An indoor quadcopter needs a light outer cover over its camera and wiring, one that owners can remove with a small screwdriver. It rests on two flat eyes at x = ±18.4 mm, y = 0, whose tops are the datum, under 1.2 mm screws with 3.2 mm heads. A 9.4 mm lens must look out, its front centre at y = -17.6, z = 14.6 mm and tilted 25 degrees up, with boards 15 mm wide and 12.5 mm high ending 14.6 mm behind it and a 6 mm wide plug reaching 20.9 mm; a 3.8 mm antenna leaves toward the tail, 3 mm up at y = 13.9 mm, leaning 14 degrees to +x; and four 40 mm propellers spin at x and y ±26.5 mm, their tips 0.4 mm below the datum. The aircraft weighs 42 g, often lands upside down, and is built 20,000 times a year.

Low mass and repeated knocks point to a thin, tough skin. Polycarbonate sheet of 0.4 mm, vacuum formed over one raised tool, gives that, and the tool is simple.

The form is a single hump that narrows upward, so it lifts off the tool. Its crown is 19.9 mm above the eyes, over the camera. It spreads into four lobes: the side ones end in flat ears, scooped so that the screw heads sit on level sheet, and the rear one is cut off as an open half tube for the antenna.

A router then cuts the openings and the rim. The lens hole is 10.2 mm, square to the line of sight, which leaves 0.4 mm all round. The ears get 1.6 mm holes for the 1.2 mm screws. Seen from above, the rim stays at least 1.4 mm outside the propeller discs.

Forming over a raised tool thins the steep sides most and leaves the crown, where upside-down landings hit, nearer full thickness. The sides need a drop test.

The part in CadQuery (millimetres):

```python
"""Canopy."""

import math
import cadquery as cq

BOARD_PATTERN = 26
POST_R = BOARD_PATTERN / math.sqrt(2)
POSTS = {"front": (0, -POST_R), "rear": (0, POST_R), "left": (POST_R, 0), "right": (-POST_R, 0)}
SCREW_CLEAR = 1.6
BOSS_Z = 12.8
BOARD_T = 1
GROMMET_LIP = 1.3
BOARD_Z = BOSS_Z + GROMMET_LIP
EYE_Z = BOARD_Z + BOARD_T + GROMMET_LIP
CAMERA_TILT, LENS_AT = 25, (0, -17.6, 32)
CAMERA = cq.Plane(LENS_AT, xDir=(1, 0, 0), normal=(0, -math.cos(math.radians(CAMERA_TILT)), math.sin(math.radians(CAMERA_TILT))))
HOLDER_STEP = 7
EYE_T = 1
SHEET, LENS_HOLE = 0.4, 10.2
EAR_Z = EYE_Z + EYE_T
CANOPY_ROWS = [
    # height over the ears; nose, its half width; front waist; side lobe: reach, middle, half width, scoop; rear waist; tail, its half width
    (0.0, -23.1, 5.0, 9.0, -10.2, 20.6, 0.0, 5.5, 16.1, 11.0, 9.0, 28.0, 9.6),
    (0.2, -22.3, 4.6, 8.6, -9.7, 19.4, 0.0, 4.9, 15.3, 10.0, 8.6, 27.5, 8.4),
    (1.6, -21.4, 4.6, 8.5, -9.5, 17.8, 0.0, 4.5, 14.7, 8.4, 8.2, 27.0, 5.8),
    (3.6, -20.3, 4.6, 8.4, -9.3, 15.0, 0.0, 4.3, 14.3, 7.0, 7.8, 26.0, 3.2),
    (5.6, -19.3, 4.7, 8.4, -9.2, 12.0, -0.2, 4.2, 12.4, 6.2, 7.4, 22.5, 2.4),
    (8.4, -17.8, 4.8, 8.3, -9.1, 10.1, -0.8, 4.0, 10.3, 5.6, 6.6, 14.0, 2.2),
    (11.4, -16.3, 4.9, 8.2, -9.1, 9.6, -1.6, 3.6, 9.7, 5.6, 5.0, 7.6, 2.6),
    (14.4, -14.9, 5.0, 8.0, -9.2, 9.1, -2.6, 3.1, 9.2, 6.0, 2.6, 3.6, 2.8),
    (17.0, -13.7, 4.9, 7.6, -9.5, 8.4, -4.0, 2.6, 8.5, 5.9, 0.2, 0.8, 2.8),
    (18.7, -11.9, 4.0, 6.2, -9.4, 6.6, -5.2, 1.9, 6.7, 4.6, -2.0, -1.6, 2.2),
    (19.3, -9.3, 2.2, 3.4, -8.0, 3.6, -5.9, 1.0, 3.7, 2.5, -4.2, -4.0, 1.2),
    (19.5, -7.1, 0.5, 0.8, -6.8, 0.8, -6.4, 0.2, 0.8, 0.6, -5.9, -5.8, 0.3),
]
CANOPY_TRIM = [(5, -23.8, 4.8), (8.5, -10.5, 13), (23.2, -4.4, 5), (23.2, 4.4, 5), (7.6, 9.8, 12), (4.6, 20.4, 0.8)]


def both_sides(half):
    """A closed outline from its half at +x."""
    return [*half, *((-p[0], *p[1:]) for p in reversed(half))]


def canopy_net():
    """Closed level lines of the canopy from the flange to the crown, each as the control points of a spline."""
    rows = CANOPY_ROWS
    for _ in range(2):  # round the corners between the rows
        blend = [[p + (q - p) * t for p, q in zip(a, b)] for a, b in zip(rows, rows[1:]) for t in (0.25, 0.75)]
        rows = [rows[0], *blend[1:-1], rows[-1]]
    net = []
    for z, nose, nose_half, wx, wy, reach, mid, half, scoop, rx, ry, tail, tail_half in rows:
        lobe = [(x, mid + half * t) for x, t in ((reach, -1), (reach, -0.62), (scoop, -0.36), (scoop, 0.36), (reach, 0.62), (reach, 1))]
        side = [(nose_half, nose), (wx, wy), *lobe, (rx, ry), (tail_half, tail)]
        corners = [cq.Vector(x, y, SHEET + z) for x, y in both_sides(side)]
        net.append([p for a, b in zip(corners, corners[1:] + corners[:1]) for p in (a, (a + b) * 0.5)])
    return net


def control_spline(points):
    """A closed, uniform cubic B-spline from its control points."""
    n = len(points)
    knots = [(points[k - 2] + points[k - 1] * 4 + points[k]) * (1 / 6) for k in range(n)]
    start = (points[0] - points[-2]) * 0.5
    return cq.Edge.makeSpline(
        knots,
        tangents=[start] + [None] * (n - 1),
        periodic=True,
        parameters=[float(k) for k in range(n + 1)],
        scale=False,
    )


def canopy_form(depth):
    """The canopy's hump and lobes as a solid, depth inside the outer skin."""
    net, sections = canopy_net(), []
    for i, line in enumerate(net):
        points, n = [], len(line)
        for k, p in enumerate(line):
            out = cq.Vector(0, 0, 1)
            if 0 < i < len(net) - 1:
                out = (line[(k + 1) % n] - line[k - 1]).cross(net[i + 1][k] - net[i - 1][k]).normalized()
            points.append(p - out * depth)
        sections.append(cq.Wire.assembleEdges([control_spline(points)]))
    return cq.Solid.makeLoft(sections)


def canopy_trim():
    corners = both_sides(CANOPY_TRIM)
    trim = cq.Workplane("XY").polyline([c[:2] for c in corners]).close().extrude(30, both=True)
    for _, y, radius in CANOPY_TRIM:
        trim = trim.edges("|Z").filter(lambda e: abs(e.Center().y - y) < 0.01).fillet(radius)
    return trim


def make_canopy():
    lens = (
        cq.Workplane(cq.Plane(CAMERA.origin - cq.Vector(0, 0, EAR_Z), CAMERA.xDir, CAMERA.zDir))
        .circle(LENS_HOLE / 2)
        .extrude(-HOLDER_STEP)
    )
    screws = (
        cq.Workplane("XY")
        .pushPoints([POSTS["left"], POSTS["right"]])
        .circle(SCREW_CLEAR / 2)
        .extrude(2 * SHEET, both=True)
    )
    return (
        cq.Workplane("XY")
        .box(70, 70, SHEET, centered=(True, True, False))
        .union(cq.Workplane(obj=canopy_form(0)))
        .cut(cq.Workplane(obj=canopy_form(SHEET)))
        .intersect(canopy_trim())
        .cut(lens)
        .cut(screws)
    )


result = make_canopy()
```
